This part closes the output end of an 86 mm square stepper motor, bolts it to the machine and carries the front bearing; z = 0 is the mounting face, rearward positive. It needs a 73 h8 pilot 1.6 mm high and takes M6 screws on a 69.6 mm square from behind, while inside it meets the stator at z = 17 (bore 50, rotor gap 0.1 mm), a winding reaching 9.6 mm forward between 53 mm diameter and an octagon 75.6 mm across flats, a 40 x 12 mm bearing from z = 3.5 that slides in from the stator, an M42 x 1 ring ahead of it, and four M4 screws with 8 x 3.1 mm heads at (37.3, 23.5) and its quarter turns. Loads are 12 N m, 271 N at the bearing and 930 N forward on the ring in a dropped parcel; we need 20,000 a year.

The 0.1 mm rotor gap rules this part: the bearing must be centred on the stator's bore, not on its outside. A boss therefore carries both the 40.02 mm bearing seat and a 49.98 mm spigot, 2 mm high, turned in one chucking.

At 20,000 a year the body is die-cast in A380 with draft, then turned, drilled and spot-faced. Its octagonal room leaves space for the winding. The corners are cut back to about 29.5 mm from the axis, so a 10 mm M6 head fits behind the 12.5 mm thick ears.

The M4 heads sit 3.6 mm deep, 0.5 mm below the mounting face. The M42 x 1 thread ends in a 2 mm wide undercut of 42.4 mm, which gives the tool a run-out before the bearing seat. A recess inside the pilot takes the end wall from 5.6 to 3.5 mm. Paint is masked off the machined faces, so the motor earths through its flange.

CAD program (FreeCAD, mm):

```python
"""Front bell."""

import FreeCAD as App
import Part
from FreeCAD import Vector
from math import cos, pi, radians, sin, tan

FRAME, FLANGE_R, FLANGE_T, EAR_CHAMFER = 86, 5, 8.5, 0.6
STEP, STEP_X = 84, 12.5
RELIEF, RELIEF_R, EDGE_R = 29.5, 5, 3
PILOT_D, PILOT_H = 73, 1.6  # NEMA 34 pilot
MOUNT_PITCH, MOUNT_D = 69.6, 6.5  # NEMA 34 mounting holes
STACK_X = 17
DRAFT = 1  # on the outer walls of the castings and mouldings
CORE_DRAFT, STOCK, GATE_STOCK, LEAD_IN = 3, 0.5, 0.8, 0.5  # cores and machining stock
CAST_R, CORE_R, SEAT_CORNER = 1.5, 0.8, 0.4  # cast corners
ROOM, ROOM_R = 38.5, 3  # octagonal room for the end turns
FRONT_WALL = 4
SPIGOT_D, SPIGOT_H, SPIGOT_RELIEF, BOSS_D = 49.98, 2, 0.4, 51  # the spigots enter the stator bore
RECESS_D, RECESS_HUB_D, RECESS_FLOOR = 67, 50, 0.5  # inside the pilot
TIE_U = 37.3
TIE_V = 23.5
TIE_SEAT = 3.6
TIE_CLEAR = 4.5
TIE_HEAD_D = 8.8
SPOT_FACE_D = 8.5  # bare seats under the tie screws' heads
FRONT_CORE_D = 4.2
FRONT_CORE_L = 11
COVER_DRAFT = 2
BEARING_D = 40
SEAT_D = 40.02
RETAINER_D = 42
RETAINER_PITCH = 1
UNDERCUT_X, UNDERCUT_W, UNDERCUT_D = 3.5, 2, 42.4
POLES = 8
POLE_PITCH = 360 / POLES


def turned(point, angle):
    x, y = point
    return x * cos(radians(angle)) - y * sin(radians(angle)), x * sin(radians(angle)) + y * cos(radians(angle))


def slope(height, angle):
    return height * tan(radians(angle))


QUARTERS = range(0, 360, 90)
MOUNTS = [turned((MOUNT_PITCH / 2, MOUNT_PITCH / 2), a) for a in QUARTERS]
LEFT_LOBES = [turned((TIE_U, TIE_V), a) for a in QUARTERS]
RIGHT_LOBES = [turned((TIE_U, -TIE_V), a) for a in QUARTERS]
POLE_ANGLES = [k * POLE_PITCH - 90 for k in range(POLES)]
SLOT_ANGLES = [a + POLE_PITCH / 2 for a in POLE_ANGLES]


def frame_corners(inset=0):
    """The body's outline with its four reliefs, as corners (x, y, radius)."""
    side, wall = FRAME / 2 - inset, RELIEF - inset
    edge = EDGE_R - inset
    quarter = [(side, wall, edge), (wall, wall, RELIEF_R + inset), (wall, side, edge)]
    return [(*turned((x, y), a), r) for a in QUARTERS for x, y, r in quarter]


def square(side, radius, inset=0):
    """A rounded square, drawn in by the inset, as corners (x, y, radius)."""
    half = side / 2 - inset
    return [(*turned((half, half), a), radius - inset) for a in QUARTERS]


def octagon(apothem, radius=0):
    return [(*turned((apothem / cos(pi / POLES), 0), a), radius) for a in SLOT_ANGLES]


def rounded_wire(points, radii):
    """A closed wire through the points, each corner rounded to its radius."""
    corners = []
    for i, (point, radius) in enumerate(zip(points, radii)):
        if radius == 0:
            corners.append((point,))
            continue
        back = (points[i - 1] - point).normalize()
        ahead = (points[(i + 1) % len(points)] - point).normalize()
        half = back.getAngle(ahead) / 2
        middle = point + (back + ahead).normalize() * (radius / sin(half) - radius)
        corners.append((point + back * (radius / tan(half)), middle, point + ahead * (radius / tan(half))))
    edges = []
    for last, corner in zip(corners[-1:] + corners[:-1], corners):
        edges.append(Part.LineSegment(last[-1], corner[0]).toShape())
        if len(corner) == 3:
            edges.append(Part.Arc(*corner).toShape())
    return Part.Wire(edges)


def rounded(corners, z=0):
    """A wire through corners (x, y, radius) at height z."""
    return rounded_wire([Vector(x, y, z) for x, y, r in corners], [r for x, y, r in corners])


def lathe(points):
    """A solid turned about z, its half section through corners (radius, z) or (radius, z, fillet)."""
    corners = [(*p, 0)[:3] for p in points]
    wire = rounded_wire([Vector(r, 0, z) for r, z, f in corners], [f for r, z, f in corners])
    return Part.Face(wire).revolve(Vector(0, 0, 0), Vector(0, 0, 1), 360)


def cone(d, start, end, angle, edge=0):
    """A round core or boss: d at start, narrowing by the angle toward its end, whose edge may be rounded."""
    return lathe([(0, start), (d / 2, start), (d / 2 - slope(abs(end - start), angle), end, edge), (0, end)])


def copies(shape, places):
    return [shape.translated(Vector(x, y, 0)) for x, y in places]


def end_turn_room(floor, rim):
    """The cored room of a bell, round its bearing boss."""
    boss_root = BOSS_D + 2 * slope(rim - floor, CORE_DRAFT)
    height = rim + STOCK - floor
    room = Part.makeLoft([
        rounded(octagon(ROOM - slope(rim - floor, CORE_DRAFT), ROOM_R - slope(height, CORE_DRAFT)), floor),
        rounded(octagon(ROOM + slope(STOCK, CORE_DRAFT), ROOM_R), rim + STOCK),
    ], True, True)
    room = room.cut(cone(boss_root, floor, rim + STOCK, CORE_DRAFT))
    return room.makeFillet(CAST_R, [e for e in room.Edges if abs(e.CenterOfMass.z - floor) < 0.01])


def spigot_stock(rim):
    """The top of a bearing boss as cast."""
    return cone(BOSS_D - 2 * slope(STOCK, CORE_DRAFT), rim + STOCK, rim + SPIGOT_H + STOCK, CORE_DRAFT / 2)


def spigot_cut(rim):
    """What is turned off a bell's stator side: the rim, and the spigot with its lead-in."""
    top, r = rim + SPIGOT_H, SPIGOT_D / 2
    relief = [(BOSS_D / 2 + 2, rim), (BOSS_D / 2 + 1, rim - SPIGOT_RELIEF), (r, rim - SPIGOT_RELIEF)]
    return lathe([(FRAME, rim), *relief, (r, top - LEAD_IN), (r - LEAD_IN, top), (0, top), (0, top + 1), (FRAME, top + 1)])


SEAT_START = UNDERCUT_X + UNDERCUT_W


def retainer_core():
    """The retainer's bore as cast. It opens toward the pilot, and meets the bearing seat's core."""
    return cone(RETAINER_D - RETAINER_PITCH - STOCK, -PILOT_H - STOCK, SEAT_START - STOCK, CORE_DRAFT)


def front_bell_casting():
    face, top = -GATE_STOCK, STACK_X + SPIGOT_H + STOCK
    flange_side = FRAME + 2 * slope(GATE_STOCK, DRAFT)
    flange_inset = slope(FLANGE_T - face, DRAFT)
    flange = Part.makeLoft([
        rounded(square(flange_side, FLANGE_R), face),
        rounded(square(flange_side, FLANGE_R, flange_inset), FLANGE_T),
        rounded(square(flange_side, FLANGE_R, flange_inset + EAR_CHAMFER), FLANGE_T + EAR_CHAMFER),
    ], True, True)

    step_start = FLANGE_T + EAR_CHAMFER
    step = Part.makeLoft([
        rounded(square(STEP, FLANGE_R), step_start),
        rounded(square(STEP, FLANGE_R, slope(STEP_X - step_start, DRAFT)), STEP_X),
    ], True, True)
    step = step.makeFillet(LEAD_IN, [e for e in step.Edges if abs(e.CenterOfMass.z - STEP_X) < 0.01])

    body = Part.makeLoft([
        rounded(frame_corners(slope(z, DRAFT)), z) for z in (FLANGE_T, STACK_X + STOCK)
    ], True, True)

    part = flange.fuse(step).fuse(body).removeSplitter()
    part = part.cut(end_turn_room(FRONT_WALL, STACK_X))
    part = part.fuse(spigot_stock(STACK_X))
    part = part.fuse(cone(PILOT_D + 2 * STOCK, face, -PILOT_H - STOCK, CORE_DRAFT)).removeSplitter()

    bottom, wall = -PILOT_H - STOCK, slope(RECESS_FLOOR + PILOT_H + STOCK, 30)
    recess = [(RECESS_HUB_D / 2 - wall, bottom), (RECESS_D / 2, bottom), (RECESS_D / 2 - wall, RECESS_FLOOR, CORE_R), (RECESS_HUB_D / 2, RECESS_FLOOR, CORE_R)]
    part = part.cut(lathe(recess))
    part = part.cut(retainer_core())
    part = part.cut(cone(BEARING_D - STOCK, top, SEAT_START - STOCK, COVER_DRAFT))

    mount_core = cone(MOUNT_D - STOCK / 2, STEP_X, face, COVER_DRAFT)
    tie_core = cone(FRONT_CORE_D, STACK_X + STOCK, STACK_X - FRONT_CORE_L, CORE_DRAFT, CORE_R)
    head_core = cone(TIE_HEAD_D + 2 * slope(TIE_SEAT - face, CORE_DRAFT), face, TIE_SEAT - STOCK, CORE_DRAFT, SEAT_CORNER)
    part = part.cut(copies(mount_core, MOUNTS))
    part = part.cut(copies(tie_core, LEFT_LOBES + RIGHT_LOBES))
    return part.cut(copies(head_core, LEFT_LOBES))


pilot, mouth, top = PILOT_D / 2, RETAINER_D / 2, STACK_X + SPIGOT_H
part = front_bell_casting()
part = part.cut(spigot_cut(STACK_X))
face = [(FRAME, 0), (pilot, 0), (pilot, LEAD_IN - PILOT_H), (pilot - LEAD_IN, -PILOT_H), (0, -PILOT_H), (0, -PILOT_H - 1), (FRAME, -PILOT_H - 1)]
part = part.cut(lathe(face))
seat = [(0, top), (SEAT_D / 2 + LEAD_IN, top), (SEAT_D / 2, top - LEAD_IN), (SEAT_D / 2, SEAT_START)]
undercut = [(UNDERCUT_D / 2, SEAT_START), (UNDERCUT_D / 2, UNDERCUT_X), (mouth, UNDERCUT_X)]
part = part.cut(lathe([*seat, *undercut, (mouth, 0.3 - PILOT_H), (mouth + 0.3, -PILOT_H), (0, -PILOT_H)]))

mount_hole = Part.makeCylinder(MOUNT_D / 2, top + PILOT_H, Vector(0, 0, -PILOT_H))
tie_hole = Part.makeCylinder(TIE_CLEAR / 2, top + PILOT_H, Vector(0, 0, -PILOT_H))
spot_face = Part.makeCylinder(SPOT_FACE_D / 2, TIE_SEAT)
part = part.cut(copies(mount_hole, MOUNTS))
part = part.cut(copies(tie_hole, LEFT_LOBES))
part = part.cut(copies(spot_face, LEFT_LOBES))

result = part.removeSplitter()
Part.show(result)
```
